Four legs carry the top plate of a robot's floor stand. Heights are from the floor.

1. The leg is welded to a foot plate whose upper face is at 8 mm, and to the underside of the top plate at 378 mm. A 6 mm gusset, 60 mm high, joins one outer face to the foot.
2. Two adjacent sides each take two level rails of 50 mm square tube, butt-ended and welded, with centres at 135 and 353 mm. The rails' outer faces should lie flush with the leg's.
3. Worst load on one leg: 1.4 kN down and 0.5 kN sideways at once, reversing thousands of times a day.
4. Indoor use; coated after welding.
5. 4,000 a year, welded by hand in a jig.

Flush rails settle the outside at 50 x 50 mm, and the two plates settle the length at 370 mm. What remains is the section. A closed square tube has flat faces for the rails and resists bending both ways, so I saw it from stock S235 with square ends and nothing else to machine.

Strength hardly matters. With a 3 mm wall the section is about 546 mm², so 1.4 kN gives 2.6 MPa. The longest free stretch is the 168 mm between the two rails. Even as a free cantilever it sees 500 × 168 / 8,000 ≈ 11 MPa, low enough for welds under reversing load. I keep 3 mm because it is easy to weld by hand to the heavier plates without burning through.

The model, in build123d:

```python
"""Stand leg, upright along z. Its lower end is at z = 0, which is 8 mm above the floor."""

from functools import cache
from build123d import *

STAND_H = 390
TUBE = 50
TUBE_WALL = 3
TUBE_R = 5
TOP_T = 12
PAD_T = 8
LEG_L = STAND_H - TOP_T - PAD_T


def square_tube(length):
    with BuildPart() as tube:
        with BuildSketch():
            RectangleRounded(TUBE, TUBE, TUBE_R)
            RectangleRounded(TUBE - 2 * TUBE_WALL, TUBE - 2 * TUBE_WALL, TUBE_R - TUBE_WALL, mode=Mode.SUBTRACT)
        extrude(amount=length)
    return tube.part


@cache
def make_stand_leg():
    return square_tube(LEG_L)


result = make_stand_leg()
```
